The labware tray of a pipetting workstation slides left and right on this part, which stands on a flat base under the press. Datum: centre of its underside, y to the rear.
- Four guide blocks at (±38, ±33), seats at z = 30, each with M3 threads at 15 x 20 mm.
- Press load: 1,000 N down at the centre.
- An 8 mm detent ball at (0, -11) in a bush of 10 x 10 mm, top at z = 31. Its spring, 7 mm outside, stands at z = 8.
- An 8 x 40 mm stop pin at (0, -21), top at z = 47.
- Three M8 x 1 sensors, 22 mm long, faces at z = 39, at (-64, 15), (-72, -1) and (-88, 7). Leads leave to the rear at x = -80.
- It must be adjustable 1 mm each way, then locked from above with the tray fitted. Run to one side, the tray uncovers everything beyond 109.5 mm from centre.
- 200 a year.

The press comes down between the four guide blocks, so each passes 1,000 / 4 = 250 N straight down to the base.

The length of 304 mm comes from the locking screws. They stand at x = ±128, clear of the tray when it is run to the other side. Their M5 shanks pass through 7 mm holes and their washers lie in 12 mm counterbores, which gives the 1 mm of adjustment each way. Both ends slope down to 12 mm.

The guide blocks are screwed from below, through counterbores 13 mm deep, before the pedestal goes onto the base.

Bush and stop pin are pressed into holes 0.03 mm under size. The pin's hole is 23 mm deep, so over half its length is held. A 7.5 mm pocket under the bush guides the spring.

A recess 23 mm deep, open to the rear, makes room for the sensors' nuts and leads and leaves 7 mm of thread above.

Milled from aluminium 6061-T6 on both faces and anodised.

CAD program (FreeCAD, mm):

```python
"""Pedestal."""

import FreeCAD as App
import Part
from FreeCAD import Vector

CLEARANCE = {3: 3.4, 4: 4.5, 5: 5.5, 6: 6.6}
COUNTERBORE = {3: 6.5, 4: 7.8, 5: 9.5, 6: 11}
WASHER = {4: (9, 4.3, 0.8), 5: (10, 5.3, 1)}
PRESS = 0.03
FOOT_H = 17
BASE_T = 18
DECK = FOOT_H + BASE_T
TRAY_Z = 78
PEDESTAL_X, PEDESTAL_FLAT, PEDESTAL_W, PEDESTAL_END, PEDESTAL_H, PEDESTAL_R = 152, 108, 100, 12, 30, 4
PEDESTAL_SEAT, PEDESTAL_FLOAT = 13, 1
TRAY_RAIL_Y = 33
TRAY_BLOCK_X = 38
BAR_H = 11.11
BAR_Y = -11
BAR_Z = TRAY_Z - BAR_H
BALL, BALL_BUSH = 8, (10, 10)
STOP_D, STOP_L, STOP_Y, STOP_DEPTH = 8, 40, -21, 5
TRAY_SENSORS = [(-64, 15), (-72, -1), (-88, 7)]
SENSOR_M = 8
GROMMET_X = -80
SPRINGS = {  # wire, outside, active coils, free and fitted length
    "Detent spring": (0.8, 7, 9, 24, 17),
}
MGN12C_HOLES = (15, 20)
TRAY_BLOCK_GRIP = 17


def corners(a, b, u=0, v=0):
    return [(u + i * a / 2, v + j * b / 2) for i in (-1, 1) for j in (-1, 1)]


def both(x):
    return -x, x


TRAY_BLOCKS = [(x, y) for y in both(TRAY_RAIL_Y) for x in both(TRAY_BLOCK_X)]
BALL_Z, BUSH_Z = BAR_Z - BALL / 2, DECK + PEDESTAL_H + 1 - BALL_BUSH[1]
BALL_SEAT = BALL_Z - 2.9
DETENT_Z = BALL_SEAT - SPRINGS["Detent spring"][4]
SENSOR_SEAT = 23


def rounded_box(length, width, height, radius, corner):
    """A box with rounded upright edges."""
    box = Part.makeBox(length, width, height, corner)
    upright = [e for e in box.Edges if e.BoundBox.ZLength > height / 2]
    return box.makeFillet(radius, upright)


def drill(spots, d, z0, z1):
    """Upright cylinders to cut away, from z0 to z1."""
    return [Part.makeCylinder(d / 2, z1 - z0, Vector(x, y, z0)) for x, y in spots]


half = [(PEDESTAL_X, 0), (PEDESTAL_X, PEDESTAL_END), (PEDESTAL_FLAT, PEDESTAL_H)]
bolts = corners(256, 44)
block_screws = [spot for at in TRAY_BLOCKS for spot in corners(*MGN12C_HOLES, *at)]
block_seat = PEDESTAL_H - TRAY_BLOCK_GRIP
over = PEDESTAL_H + 1

pedestal = rounded_box(2 * PEDESTAL_X, PEDESTAL_W, PEDESTAL_H, PEDESTAL_R, Vector(-PEDESTAL_X, -PEDESTAL_W / 2, 0))
outline = [Vector(x, -PEDESTAL_W, z) for x, z in half + [(-x, z) for x, z in reversed(half)]]
slopes = Part.Face(Part.makePolygon(outline + outline[:1])).extrude(Vector(0, 2 * PEDESTAL_W, 0))
pedestal = pedestal.common(slopes)

holes = drill(bolts, 5 + 2 * PEDESTAL_FLOAT, -1, over)  # wide holes: the pedestal shifts 1 mm each way before it is locked
holes += drill(bolts, WASHER[5][0] + 2 * PEDESTAL_FLOAT, PEDESTAL_SEAT, over)
holes += drill(block_screws, CLEARANCE[3], -1, over)
holes += drill(block_screws, COUNTERBORE[3], -1, block_seat)
stop_top = TRAY_Z + STOP_DEPTH - 1 - DECK
holes += drill([(0, STOP_Y)], STOP_D - PRESS, stop_top - STOP_L, stop_top)
holes += drill([(0, BAR_Y)], BALL_BUSH[0] - PRESS, BUSH_Z - DECK, over)
holes += drill([(0, BAR_Y)], SPRINGS["Detent spring"][1] + 0.5, DETENT_Z - DECK, over)
holes += drill(TRAY_SENSORS, SENSOR_M, -1, over)
pedestal = pedestal.cut(holes)

# room for the sensors' nuts and leads
room = rounded_box(54, PEDESTAL_W, SENSOR_SEAT + 1, 10, Vector(GROMMET_X - 54 / 2, -12, -1))
pedestal = pedestal.cut(room)

result = pedestal.removeSplitter()
Part.show(result)
```
